A lidar has to look out ahead of a robot mower from under a small nose, and this bracket is that nose's structure. It projects from an upright steel front panel, falling forward at 5.4 degrees, and is fixed to it and to two 4 mm steel stays, 50 mm to each side of the middle, which lie on its upper face. The stays pass through the panel, where they are 35 mm high, and taper to 12 mm at their tips, 167 mm ahead of it.

Distances are forward from the panel's face. The lidar, 65 mm square and 0.27 kg, hangs 107 mm ahead on four M3 screws, spaced 36 mm along and 48 mm across. Two guard posts hang on M5 screws 183 mm ahead, 50 mm to each side. A plastic cap above stands on four M4 spacers, 28 mm to each side at 162 mm and 75 mm to each side at 37 mm. The cap's rim is 46 mm above the bracket's underside. Someone may lean on the tip with 200 N. Outdoors; 200 a year.

Everything hangs from or stands on one level, so the bracket is a flat tray with turned-up edges, laser-cut and folded from 2 mm S235 that can be welded to panel and stays.

Its floor tapers from 226 mm at the panel to 124 mm at the tip. So it is wide where the cap's rear spacers stand, and narrow ahead, where it carries less. Front and sides turn up to 44 mm, which keeps them 2 mm under the cap's rim.

These edges give the stiffness. With 200 N on the tip, the moment half-way along is 20 N·m. Two edges of 44 × 2 mm carry that alone at about 15 MPa. They end 4 to 9 mm short of the panel, so there the two stays take the whole moment, 40 N·m. At 35 × 4 mm each they see about 24.5 MPa, far below the 235 MPa at which S235 yields.

The cap's spacers get pressed-in M4 nuts, so they screw in from above and nobody has to hold a nut underneath. Lidar and posts have plain clearance holes, and their screws go in from above before the cap closes.

The model, in build123d:

```python
"""Nose bracket, drawn level. x points rearward, and the panel's face meets the underside at x = -3.3; z = 0 is the height of the cap's rim."""

from functools import cache
from math import cos, dist, radians, sin
from build123d import *

SIDES = (-1, 1)  # left, right


def corners(x, y):
    return [(a * x, b * y) for b in SIDES for a in SIDES]


SHEET = 2
CLEAR = {3: 3.4, 4: 4.5, 5: 5.5, 6: 6.6, 8: 9, 10: 11, 12: 13.5}
CLINCH = {4: (5.4, 7.9), 5: (6.4, 8.7)}  # hole and body of a self-clinching nut
FRAME_FRONT = -835
BONNET_SLOPE = 5.4
PANEL_X = FRAME_FRONT + 1
NOSE_DROP = 46
NOSE_SPACERS, NOSE_POSTS, LIDAR_X = [(x, s * y) for s in SIDES for x, y in ((-165, 28), (-40, 75))], [(-186, s * 50) for s in SIDES], -110
LIDAR_SCREWS = corners(18, 24)


def outline(points, plane=Plane.XY):
    """A sketch through corners (x, y) or (x, y, radius)."""
    with BuildSketch() as sketch:
        with BuildLine():
            Polyline(*[p[:2] for p in points], close=True)
        make_face()
        for x, y, r in (p for p in points if len(p) == 3):
            fillet(sketch.vertices().sort_by_distance((x, y, 0))[0], r)
    face = sketch.sketch.face()
    return plane * (face if face.normal_at().Z > 0 else -face)


def both_sides(half):
    """Corners on the side y > 0, followed by their mirror images."""
    return [*half, *[(p[0], -p[1], *p[2:]) for p in reversed(half)]]


def oblong(x0, y0, x1, y1, r=0, plane=Plane.XY):
    return outline([(x, y, r) if r else (x, y) for x, y in ((x0, y0), (x1, y0), (x1, y1), (x0, y1))], plane)


def holes(d, points, plane=Plane.XY, depth=None):
    with Locations(*[plane.location * Pos(*p) for p in points]):
        Hole(d / 2, depth)


def fold(a, b, t, angle, length=0, r=None, sheet=Plane.XY):
    """Bends a flange up from the edge a to b of a sheet that lies on a plane, with the metal on its left.
    Gives the flange's plane: x from the middle of the edge toward a, y away from the bend."""
    r, half = r or t, dist(a, b) / 2
    start, end = sheet.from_local_coords(a), sheet.from_local_coords(b)
    edge = Plane((start + end) / 2, x_dir=start - end, z_dir=sheet.z_dir)
    hinge = Axis(edge.from_local_coords((0, 0, t + r if angle > 0 else -r)), edge.x_dir * (1 if angle > 0 else -1))
    revolve(oblong(-half, 0, half, t, plane=edge * Rot(90, 0, 0)), hinge, abs(angle))
    turn = Axis((0, 0, 0), hinge.direction)
    flange = Plane(hinge.position + (edge.origin - hinge.position).rotate(turn, abs(angle)), x_dir=edge.x_dir, z_dir=edge.z_dir.rotate(turn, abs(angle)))
    if length:
        extrude(oblong(-half, 0, half, length, plane=flange), t)
    return flange


NOSE_ROOT_X = (PANEL_X - FRAME_FRONT - NOSE_DROP * sin(radians(BONNET_SLOPE))) / cos(radians(BONNET_SLOPE))


@cache
def make_nose_bracket():
    base, front, rear = Plane.XY.offset(-NOSE_DROP), (-202, 62), (NOSE_ROOT_X, 113)
    along = lambda k: (front[0] + k * (rear[0] - front[0]), front[1] + k * (rear[1] - front[1]))
    with BuildPart() as part:
        extrude(outline(both_sides([front, rear]), base), SHEET)
        fold((front[0], front[1] - 2), (front[0], 2 - front[1]), SHEET, 90, 40, sheet=base)
        fold(along(0.98), along(0.01), SHEET, 90, 40, sheet=base)
        fold(*[(x, -y) for x, y in (along(0.01), along(0.98))], SHEET, 90, 40, sheet=base)
        holes(CLINCH[4][0], NOSE_SPACERS, base, 4)
        holes(CLEAR[5], NOSE_POSTS, base, 4)
        holes(CLEAR[3], [(LIDAR_X + x, y) for x, y in LIDAR_SCREWS], base, 4)
    return part.part


result = make_nose_bracket()
```
